- Four are needed a year, two per rover.
- The part steadies the rear of a 16 mm drive motor inside a 35 mm tube and locates two battery cells.
- Datum: the tube's axis and middle. The motor's can runs from 4 to 28 along the axis.
- Cells: one above and one below the motor, each 16 mm wide and 5 mm thick with 1.6 mm corner radii. Their inner faces lie 10.3 mm from the axis, on 0.5 mm foam.
- Spine: bears 11 mm behind the axis over 8 mm of length centred at 10, with M2 screws 7 mm above and below centre that enter 3.2 mm.
- Circuit board: bears 9.7 mm in front, with one M2 screw at 10, 8 mm off centre, entering 2.9 mm.
- The motor must slide in endways. Its torque is taken at its other end.
- Pouch cells must meet no sharp edge.

This bracket only guides the motor, so a plain 16.1 mm through bore is enough, with a chamfer where the can enters. I mill it in aluminium, 8 mm long, with outline, bore and cell notches in one set-up.

The two notches are 17 mm wide, which leaves 0.5 mm for foam on each side of a cell. Their floors lie 9.8 mm from the axis, so 1.75 mm of metal stands between motor and cell. The notch corners have the cell's own 1.6 mm radius. Left square, the notches' edges would have only 0.5 mm of foam between them and the pouch, and those at the horns' tips would come to a sharp 61 degrees. So all these edges have a 0.3 mm chamfer, at both end faces and at the horns' tips. At the outer face, where the motor's lead-in widens the bore, this leaves 0.95 mm of metal. The far face gets its chamfers when the part is turned over.

What remains beside the notches is four horns that reach the tube's bore at 34.9 mm diameter. Those behind are 2.5 mm thick, those in front 1.2 mm.

The M2 threads for spine and board are blind and set off centre, so they pass beside the motor's bore.

The part in build123d (millimetres):

```python
"""Rear bracket. Z runs outward along the tube's axis from its middle, Y points behind, and X is the vertical."""

from math import cos, radians, sin
from build123d import *

LOW = (Align.CENTER, Align.CENTER, Align.MIN)
CHAMFER, LEAD_IN = 0.3, 0.5
TAP_DRILL = {2: 1.6, 2.5: 2.05, 3: 2.5, 4: 3.3}
TUBE_D = 38
TUBE_BORE = 35
TUBE_R = TUBE_D / 2
MOTOR_D = 16
BRACKET_D, BRACKET_BORE, BRACKET_FLAT = TUBE_BORE - 0.1, MOTOR_D + 0.1, 9.7
REAR_X, REAR_T, BRACKET_BACK = 10, 8, 11
BOARD_SCREW_Z, SPINE_SCREW_Z = 8, 7  # their blind holes pass beside the motor's seat
BOARD_TAP, BOARD_DRILL = 3.8, 4.5  # the spine's screws likewise
CELL_W = 16
CELL_PAD_T = 0.5
NOTCH_Z, NOTCH_W, NOTCH_R = 9.8, CELL_W + 2 * CELL_PAD_T, 1.6


def radial(z, angle, radius):
    """A point of the part's rim with Z pointing outward; the angle counts from the part's X."""
    way = Vector(cos(radians(angle)), sin(radians(angle)), 0)
    return Location(Plane(way * radius + Vector(0, 0, z), x_dir=(0, 0, 1), z_dir=way))


def turned(outline):
    """A solid turned about Z from an outline of (diameter, z) corners."""
    with BuildPart() as part:
        with BuildSketch(Plane.XZ):
            with BuildLine():
                Polyline(*[(d / 2, z) for d, z in outline], close=True)
            make_face()
        revolve(axis=Axis.Z)
    return part.part


def blind_thread(d, tapped_to, drilled_to):
    """The room of a blind tapped hole under z = 0, with the drill's point."""
    core = TAP_DRILL[d]
    return turned([(0, 0), (d, 0), (d, -tapped_to), (core, -tapped_to), (core, -drilled_to), (0, -drilled_to - 0.3 * core)])


def bracket_outline():
    """A disc in the tube's bore, with a flat in front for the main board and one behind for the spine."""
    with BuildSketch() as outline:
        Circle(BRACKET_D / 2)
        with Locations((0, -BRACKET_FLAT)):
            Rectangle(TUBE_D, BRACKET_FLAT + BRACKET_BACK, align=(Align.CENTER, Align.MIN), mode=Mode.INTERSECT)
    return outline.sketch


def bracket_blank(start, end, board_screw):
    """The outline between two levels, chamfered where it slides in the tube, with the threads for spine and board."""
    with BuildPart() as blank:
        with Locations((0, 0, start)):
            Cylinder(BRACKET_D / 2, end - start, align=LOW)
        chamfer(blank.edges().filter_by(GeomType.CIRCLE), LEAD_IN)
        extrude(Plane.XY.offset(start) * bracket_outline(), end - start, mode=Mode.INTERSECT)
        with Locations(*[Pos(way * SPINE_SCREW_Z, 0, 0) * radial((start + end) / 2, 90, BRACKET_BACK) for way in (1, -1)],
                       Pos(board_screw[0], 0, 0) * radial(board_screw[1], -90, BRACKET_FLAT)):
            add(blind_thread(2, BOARD_TAP, BOARD_DRILL), mode=Mode.SUBTRACT)
    return blank.part


def notch_mouth():
    """The room that chamfers a notch's edges at an end face, which is z = 0. It starts inside the notch and ends outside the part."""
    with BuildPart() as mouth:
        with BuildSketch(Plane.XY.offset(-2 * CHAMFER)):
            RectangleRounded(TUBE_R + 4 * CHAMFER, NOTCH_W + 4 * CHAMFER, NOTCH_R + 2 * CHAMFER)
        extrude(amount=4 * CHAMFER)
        chamfer(mouth.edges().group_by(Axis.Z)[0], 3 * CHAMFER)
    return mouth.part


with BuildPart() as bracket:
    add(bracket_blank(REAR_X - REAR_T / 2, REAR_X + REAR_T / 2, (BOARD_SCREW_Z, REAR_X)))
    with Locations((0, 0, REAR_X + REAR_T / 2)):
        CounterSinkHole(BRACKET_BORE / 2, BRACKET_BORE / 2 + LEAD_IN, counter_sink_angle=90)
    with BuildSketch(Plane.XY.offset(REAR_X)), PolarLocations(NOTCH_Z + TUBE_R / 2, 2):
        RectangleRounded(TUBE_R, NOTCH_W, NOTCH_R)  # the cells lie in these
        # Each notch widens at the horns' tips, to chamfer them
        half = NOTCH_W / 2
        tip = ((BRACKET_D / 2) ** 2 - half ** 2) ** 0.5 - NOTCH_Z - TUBE_R / 2
        Polygon((tip - CHAMFER, -half), (tip + CHAMFER, -half - 2 * CHAMFER), (tip + CHAMFER, half + 2 * CHAMFER), (tip - CHAMFER, half), align=None)
    extrude(amount=REAR_T, both=True, mode=Mode.SUBTRACT)
    with Locations(*[Pos(side * (NOTCH_Z + TUBE_R / 2), 0, REAR_X + end * REAR_T / 2) * Rot(90 - 90 * end, 0, 0) for side in (1, -1) for end in (1, -1)]):
        add(notch_mouth(), mode=Mode.SUBTRACT)  # no sharp edge may meet the pouches

result = bracket.part
```
